This upright carries everything in a submersible plankton counter: 13.5 kg, at 3 g. Datum: middle of its lower front edge; x right, z up, mm.

- Shelf below: M4, x −28, 32.
- Legs and guides against both sides, x ±72: M4, z 12, 36, 112, 382.
- Optics in front: M5 (−43,14), (10,14), (55,14).
- Laser base behind: M3 (−20,49), (−20,79), (20,79). Its 16 mm laser passes through at (−2,75), moving ±1.
- Two 3 mm dowels locate optics and laser base together: (−18,36.5), (22,36.5).
- Pump, 55 wide about x −2, passes through from z 197 up: M5 (−19,163), (15,163), (−43,452).
- Camera and flash posts, bolted from behind: M5 (−56,366), (38,392).
- Two hangers, one each side, their load 14 off the face: M5, x ±54, z 441, 453.
- Bag boxes behind: M4, x ±64, z 102, 186, 264, 348.
- Sensor: M3 (−54,145). Cable grommet: 12 mm hole (21,134).
- Looms along both sides, held by 2.5 mm cable ties round the edge: holes at x 66, z 227.5, 302.5, and x −66, z 215, 290.

Optics and laser must keep their places to each other, so one flat piece carries both, and the same two dowels pass through it into each.

It is 6061-T6 plate, 144 mm wide, 470 mm high and 12 mm thick. The thickness comes from the edges: an M4 thread there keeps 4 mm of metal on each side. The outline and the large openings are laser-cut. The mill then makes the hole grid and the dowels' seats, and the edges are drilled in a jig.

A 66 mm fork opens upward from z = 195. The pump hangs in it with 5.5 mm on each side and 2 mm below. The narrower arm is 37 mm wide. Half the load, 200 N, acts 20 mm from its middle plane. With 14 mm lost to a row of holes, that gives about 7 MPa.

A 22 mm hole lets the laser through with room for its adjustment. A grid of 4.5 mm holes fills the free areas: four take the looms' ties, and the rest are spare. Black anodising keeps stray light down.

The model, in FreeCAD:

```python
"""Backbone."""

import math
import FreeCAD as App
import Part
from FreeCAD import Vector

DOWN, RIGHT, LEFT, BACK, FRONT = Vector(0, 0, -1), Vector(1, 0, 0), Vector(-1, 0, 0), Vector(0, 1, 0), Vector(0, -1, 0)


def moved(points, by):
    return [tuple(Vector(p) + Vector(by)) for p in points]


PITCH = {2: 0.4, 2.5: 0.45, 3: 0.5, 4: 0.7, 5: 0.8, 6: 1}
CLEARANCE = {2: 2.4, 2.5: 2.9, 3: 3.4, 4: 4.5, 5: 5.5, 6: 6.6}
SHEET = 3  # the flat brackets
LEAD_IN = 0.3
DOWEL_PRESS = 0.02
HANGER_BOLTS = [(54, 2, 775), (-54, 42, 775)]
ANGLE_BACK = 14
ANGLE_HOLES = [(0, ANGLE_BACK, -22), (0, ANGLE_BACK, -34)]
BACKBONE = (0, 16, 300)
BACKBONE_W, BACKBONE_T, BACKBONE_H = 144, 12, 470
STREAM_X = -2  # syringe, needle and flow cell
FORK_W, FORK_Z, FORK_R = 66, 195, 6
LOOM_HOLE = (21, 134)
LOOM_HOLE_D = 12
GRID_D, GRID_X, GRID_Z, GRID_TOP = 4.5, 12, 12.5, 465
SHELF_SCREWS = [(-28, BACKBONE_T / 2, 0), (32, BACKBONE_T / 2, 0)]
LEG_SCREW_Z, GUIDE_Z = (12, 36), (112, 382)
PUMP = (STREAM_X, BACKBONE[1], 535)
PUMP_PLATE_BOLTS = [(-17, 0, -72), (17, 0, -72)]
CLIP_BOLT = [(-41, 0, 217)]
OPTICS = (STREAM_X, -22, 375)
WALL_Y = BACKBONE[1] - OPTICS[1]
BRACKET_BOLTS = [(x, WALL_Y, -61) for x in (-41, 12, 57)]
FLASH_X = -54
DOWEL_D = 3
BENCH_DOWELS, BENCH_REACH = [(x, WALL_Y, -38.5) for x in (-16, 24)], 4  # through the backbone, into optics bracket and laser base alike
FLASH_SIZE = (42, 44, 102)
STAY_Y = SHEET - FLASH_SIZE[1] / 2
STAY_BOLTS = [(FLASH_X, STAY_Y, 291), (40, STAY_Y, 317)]
TRIM_BASE = (-35, 33), (WALL_Y + BACKBONE_T, WALL_Y + BACKBONE_T + BENCH_REACH), (-43, 20)
TRIM_SCREWS = [(x, TRIM_BASE[1][0], z) for x, z in ((-18, -26), (-18, 4), (22, 4))]
LASER_HOLE = 22
TRAY_GAP = 25
TRAYS = [(0, BACKBONE[1] + BACKBONE_T + TRAY_GAP, z) for z in (385, 547)]
TRAY_HOLES = [(x, 0, z) for x in (-64, 64) for z in (17, 101)]
CLIMATE_SENSOR = (-54, BACKBONE[1] + BACKBONE_T, 445)


def bores(body, points, way, d, depth, point=False):
    """Holes into the face that looks along way, with a flat floor or the drill's point."""
    body = body.cut([Part.makeCylinder(d / 2, depth, Vector(p), -way) for p in points])
    if point:
        body = body.cut([Part.makeCone(d / 2, 0, 0.3 * d, Vector(p) - way * depth, -way) for p in points])
    return body


def tapped(body, points, way, m, depth):
    """Blind tapped holes, drilled two pitches past the thread."""
    body = bores(body, points, way, m, depth)
    return bores(body, points, way, m - PITCH[m], depth + 2 * PITCH[m], point=True)


def lead_in(body, points, way, d):
    return body.cut([Part.makeCone(d / 2 + LEAD_IN, d / 2, LEAD_IN, Vector(p), -way) for p in points])


def through(points, d):
    """Round cutters through the backbone at points (x, z)."""
    return [Part.makeCylinder(d / 2, BACKBONE_T, Vector(x, 0, z), BACK) for x, z in points]


def flat(points):
    """Points of a front face, as (x, z)."""
    return [(p[0], p[2]) for p in points]


def on_backbone(points, datum):
    return moved(points, Vector(datum) - Vector(BACKBONE))


ANGLE_BOLTS = [moved(ANGLE_HOLES, HANGER_BOLTS[0]), moved([(x, -y, z) for x, y, z in ANGLE_HOLES], HANGER_BOLTS[1])]
TRAY_POSTS = [(x, BACKBONE[1] + BACKBONE_T, z) for tray in TRAYS for x, _, z in moved(TRAY_HOLES, tray)]


def edge_holes(side, heights):
    return [(side * BACKBONE_W / 2, BACKBONE_T / 2, z) for z in heights]


holes = {5: on_backbone(BRACKET_BOLTS, OPTICS) + on_backbone(PUMP_PLATE_BOLTS + CLIP_BOLT, PUMP) + on_backbone(ANGLE_BOLTS[0] + ANGLE_BOLTS[1], (0, 0, 0)),
         4: on_backbone(TRAY_POSTS, (0, 0, 0)), 3: on_backbone(TRIM_SCREWS, OPTICS) + on_backbone([CLIMATE_SENSOR], (0, 0, 0)), CLEARANCE[5]: on_backbone(STAY_BOLTS, OPTICS),
         DOWEL_D - DOWEL_PRESS: on_backbone(BENCH_DOWELS, OPTICS)}
laser = (STREAM_X, OPTICS[2] - BACKBONE[2])
taken = [LOOM_HOLE] + [p for points in holes.values() for p in flat(points)] + flat(SHELF_SCREWS + edge_holes(1, LEG_SCREW_Z + GUIDE_Z) + edge_holes(-1, LEG_SCREW_Z + GUIDE_Z))
grid = [((i - 5.5) * GRID_X, GRID_TOP - j * GRID_Z) for j in range(35) for i in range(12) if (i + j) % 2 == 0 or j < 3]
grid = [p for p in grid if min(math.dist(p, q) for q in taken) > 11 and math.dist(p, laser) > LASER_HOLE and (abs(p[0] - STREAM_X) > FORK_W / 2 + 5 or p[1] < FORK_Z - 5)]

backbone = Part.makeBox(BACKBONE_W, BACKBONE_T, BACKBONE_H, Vector(-BACKBONE_W / 2, 0, 0))
fork = Part.makeBox(FORK_W, BACKBONE_T, BACKBONE_H, Vector(STREAM_X - FORK_W / 2, 0, FORK_Z))
fork_corners = [e for e in fork.Edges
                if abs(e.CenterOfMass.y - BACKBONE_T / 2) < 1e-6 and abs(e.CenterOfMass.z - FORK_Z) < 1e-6]
backbone = backbone.cut(fork.makeFillet(FORK_R, fork_corners))

cutters = through([laser], LASER_HOLE) + through([LOOM_HOLE], LOOM_HOLE_D) + through(grid, GRID_D)
for d, points in holes.items():
    cutters += through(flat(points), d)
backbone = backbone.cut(cutters)

backbone = lead_in(backbone, holes[DOWEL_D - DOWEL_PRESS], FRONT, DOWEL_D - DOWEL_PRESS)
backbone = tapped(backbone, SHELF_SCREWS, DOWN, 4, 9.5)
backbone = tapped(backbone, edge_holes(1, LEG_SCREW_Z + GUIDE_Z), RIGHT, 4, 7.5)
backbone = tapped(backbone, edge_holes(-1, LEG_SCREW_Z + GUIDE_Z), LEFT, 4, 7.5)

result = backbone
Part.show(result)
```
